We need the floor that carries the camera in the nose of a survey drone; 150 a year. Take the lens axis as datum.

The camera stands on the floor with a flange of 76 across by 88 along, and four M3 screws at ±32 across and ±38 along. Its 50 mm lens barrel looks down through the floor. An airspeed sensor, 20 × 26, stands beside it, centred 52 to the left and 48 aft.

Two upright frames, each 3 thick, have their middles 65 ahead and 65 aft. The floor lies on their sills. The front frame's opening is 96 wide. At the rear sill the battery floor takes the aft half of the thickness. Between the frames the shell leaves about 90 each side at the rear, less toward the nose, and wires must pass on both sides.

The payload may reach 2 kg, in turns of 3 g. The bay is dry, −10 to +40 °C.

At 3 g the payload presses with 59 N. The part is a flat floor with holes, so I cut it on the laser from 3 mm plywood, which is light and glues well to the frames.

If all the load stood in the middle of the 130 mm span, the moment would be 1,900 N mm. Across the lens hole 88 mm of wood is left, so the stress is about 15 MPa. Birch plywood of 3 mm bears about 65 MPa along the grain of its faces, but only about 10 across it, so the floor must be cut with its face grain fore and aft.

The lens hole is 52, one millimetre clear all round, and the screw holes are 3.2. The front is 95 wide to pass the frame's opening, and runs 9 beyond that frame's middle so that it rests on the whole sill. From there it widens to 140, which holds the sensor and still leaves the wires their way up each side. The rear edge stops 0.1 short of the frame's middle, clear of the battery floor.

CAD program (OpenSCAD, mm):

```openscad
// Payload tray. x runs to the left, y aft, and z up from the middle of the sheet; the lens axis stands at x = 0, y = -405.

$fn = 96;

PLY = 3;  // ribs, webs, frames and trays
FRAME_Y_NOSE = -470;
FRAME_Y_BAY = -340;
CAMERA_Y = (FRAME_Y_NOSE + FRAME_Y_BAY) / 2;

// A piece cut from sheet, centred on its own XY plane.
module flat(thick) {
    linear_extrude(thick, center = true) children();
}

OPENING_NOSE = 48;  // half width at the deck
CAMERA_SCREWS = [for (x = [-32, 32], y = [-38, 38]) [x, CAMERA_Y + y]];

ys = [FRAME_Y_NOSE - 9, FRAME_Y_BAY - 0.1];
sill = OPENING_NOSE - 0.5;

module tray() {
    difference() {
        polygon([
            [sill, ys[0]], [sill, ys[0] + 14], [70, ys[0] + 60], [70, ys[1]],
            [-70, ys[1]], [-70, ys[0] + 60], [-sill, ys[0] + 14], [-sill, ys[0]]
        ]);
        translate([0, CAMERA_Y]) circle(26);
        for (p = CAMERA_SCREWS) translate(p) circle(1.6);
    }
}

flat(PLY) tray();
```
